- Lever for a second person on a pipe cutter. It screws into the tool's lower half and is taken off for transport.
- Datum: the socket's mouth.
- Socket: plain bore 26.5 mm for the first 16 mm, then G3/4 parallel thread to 28 mm, then a relief 26.8 mm across to a floor at 31 mm. The floor is a ring with a 19 mm hole, and the tube must tighten against it.
- Outer end: a turned grip knob. Its knurled spigot is 22.84 mm across and 18 long, its outside at the joint 26.9 mm, and its ball centre lies 35 mm beyond the joint.
- The helper pulls with 300 N at the ball and needs at least 450 mm of reach from the socket.
- Outdoors, wet, thrown in a van.
- 3,000 a year.

Reach and bending set this part. I take S355 tube, 26.9 mm across with a 3.9 mm wall, sawn to 528 mm. With 31 mm in the socket, 497 mm stands out, and the ball's centre is 532 mm from the mouth.

There 300 N makes 160 N m. The end is turned to 26.44 mm, and with a 19.1 mm bore its section modulus is 1,320 mm³, so the stress is 121 MPa. The wall must also stay thick enough under the thread.

The turned length is 32 mm, so its plain part fills most of the socket's mouth and carries the bending there, while the G3/4 thread only pulls the end against the floor. The thread takes the last 18 mm and leaves 14 mm plain, 13 mm of it inside the mouth. A 1.3 mm chamfer starts the thread, and a 3 mm taper blends the turned end into the tube.

The other end is bored to 22.8 mm for 20 mm. The spigot presses in with 0.04 mm of grip and does not touch bottom. Zinc plating protects the tube. It adds about four times its thickness to the thread's pitch diameter, so the thread is cut 0.06 mm under size and plated into class A.

CAD program (CadQuery, mm):

```python
"""Handle tube, along +Z from the knob's joint at Z = 0; the socket's mouth comes at Z = 497."""

import cadquery as cq

TUBE_D = 26.9
TUBE_L = 528
PIPE_THREAD_D = 26.44
TUBE_CHAMFER = 1.3
TUBE_WALL = 3.9
SOCKET_DEPTH = 31
SPIGOT_SEAT = 22.8
SPIGOT_L = 18

bore = TUBE_D / 2 - TUBE_WALL

result = (
    cq.Workplane("XZ")
    .polyline([
        (SPIGOT_SEAT / 2, 0),
        (TUBE_D / 2, 0),
        (TUBE_D / 2, TUBE_L - SOCKET_DEPTH - 4),
        (PIPE_THREAD_D / 2, TUBE_L - SOCKET_DEPTH - 1),
        (PIPE_THREAD_D / 2, TUBE_L - TUBE_CHAMFER),
        (PIPE_THREAD_D / 2 - TUBE_CHAMFER, TUBE_L),
        (bore, TUBE_L),
        (bore, SPIGOT_L + 2),
        (SPIGOT_SEAT / 2, SPIGOT_L + 2),
    ])
    .close()
    .revolve(360, (0, 0, 0), (0, 1, 0))
)
```
